When a rack's cooling door is shut, its back stands 22 mm from the rack's face, and on the hinge side this part must keep exhaust at up to 50 °C from leaking through that gap. Measure sideways from the edge of the rack's opening, outwards. The pivot is 32 mm out and 103 in front of the rack's face, so over the last few degrees this side of the door slides outwards across the face instead of closing squarely onto it. The door offers a flat painted flange from the opening's edge to 42 mm out. Seals across the top and bottom end 8 mm out, and are 1,956 mm apart over their outer edges. The part must touch the face outside the opening. Each door needs one: 800 a year.

Foam would be dragged sideways here, so I use a lip that trails. It leans towards the opening, and since the door slides outwards as it shuts, the face only strokes the lip flatter. EPDM stands the warmth and the rubbing. It comes as an extruded profile, sawn to 1,956 mm to span both cross seals.

The base is 16 mm wide and 2 thick, to be glued to the flange from 22 to 38 mm out. From it rises a lip about 2 mm thick. Free, it stands 26 mm high against a gap of 22, so it bends by 4 mm and still touches if the door hangs a little off. Its tip starts 12 mm outside the opening. Pressed down, it moves in to about 8 mm, which brings it up to the ends of the cross seals and keeps it on the rack's face. Only the tip gets that far, though: the lip's root stays 27 mm out, so at each end a bare lip leaves a triangle about 19 mm wide and 20 high open under it, and below that a strip of 14 by 2 beside the base: some 220 mm² in all, through which exhaust would leak. A wedge of soft foam therefore fills each end, 14 mm long like the cross seal's width. It is 19 mm wide, with 5 of them on the base, and 25 high under the free tip. From there it falls to 22 at the cross seal, so that the tip can slide over it. The shut door squeezes its section from some 290 mm² to 220, which keeps it tight. The wedges are glued to the door once this seal is on, and the cross seals are then butted against them. The program draws them in place, as one solid with the seal.

CAD program (FreeCAD, mm):

```python
"""Wiper seal. The hinge side slides across the rack's face as it shuts. This lip, drawn free, trails there and gives by 4.

x is measured from the door's middle: the edge of the rack's opening lies at x = -250, and outwards is -x.
The door's flange is at y = 0, the rack's face at y = 22, and the seal's lower end at z = 0.
"""

import FreeCAD as App
import Part
from FreeCAD import Vector

SEAL_Z = (60, 2016)
WIPER = [(-288, 0), (-272, 0), (-272, 2), (-277, 2), (-262, 25), (-263.5, 26), (-279.5, 2), (-288, 2)]  # section of the hinge side's seal
GASKET_L = SEAL_Z[1] - SEAL_Z[0]  # at the side
GASKET_W = 14  # of the cross seals
WEDGE = [(-277, 2), (-272, 2), (-272, 0), (-258, 0), (-258, 22), (-262, 25)]  # section of the soft foam that fills each end under the lip


def extrude_section(points, length):
    outline = Part.makePolygon([Vector(x, y, 0) for x, y in points + points[:1]])
    return Part.Face(outline).extrude(Vector(0, 0, length))


seal = extrude_section(WIPER, GASKET_L)

wedge = extrude_section(WEDGE, GASKET_W)

result = seal.multiFuse([wedge, wedge.translated(Vector(0, 0, GASKET_L - GASKET_W))]).removeSplitter()
Part.show(result)
```
